The end stop of a robot's base joint has to give way a little before it holds, so that the joint can turn past 180° both ways. This is the sliding body of that stop.

- It stands upright in a curved slot round the turning axis, between radius 271 and 319. The slot's floor is the datum; a lid lies 96 mm above it.
- Between 16 and 74 mm height the slot is open to a passing finger, so only the parts below and above are guided.
- The slot's flat ends are parallel to the radii at ±26° and 15 mm beyond them, with corners of 2.5 mm. The body must swing at least 25° each way.
- A steel tube of 42.4 mm diameter is welded to each side, centred 45 mm up. Through it the finger pushes with 47 kN, and once, in a crash, with 177 kN; the unit is replaced after that.
- Indoors, lightly oiled. 2,000 a year.

A plain length of flat bar does this job. I saw it from bright bar of 45 x 30 mm, so no face needs machining, and S355 welds well to the tubes.

The 45 mm lie across the slot. A straight bar in a curved slot touches first with its outer corners: they run at radius 318, inside the wall at 319, and the inner face clears by 1.5 mm. The bar is 30 mm thick, so it lies flat on the slot's end at exactly 26°. Its edges are rounded by 1 mm and stay out of the slot's corners.

At 95.5 mm long it has half a millimetre under the lid. Its ends are held over 16 mm below and 22 above, about 77 mm between centres. With the push spread over the tube, 47 kN x (77/4 - 42/8) gives 0.66 kN m, or about 97 MPa. In a crash that becomes about 370 MPa, so it may bend slightly, which a unit due for replacement may do.

The model, in CadQuery:

```python
"""Trailing stop."""

import cadquery as cq

TOWER_TOP = 316
STOP_WAY = (236, 294)
STOP_BAR = (45, 30)
STOP_CORNER = 1
STOP_FOOT = 16

STOP_LONG = TOWER_TOP - STOP_WAY[0] + STOP_FOOT - 0.5

across, along = STOP_BAR
result = (
    cq.Workplane("XY")
    .rect(across, along)
    .extrude(STOP_LONG)
    .edges("|Z")
    .fillet(STOP_CORNER)
)
```
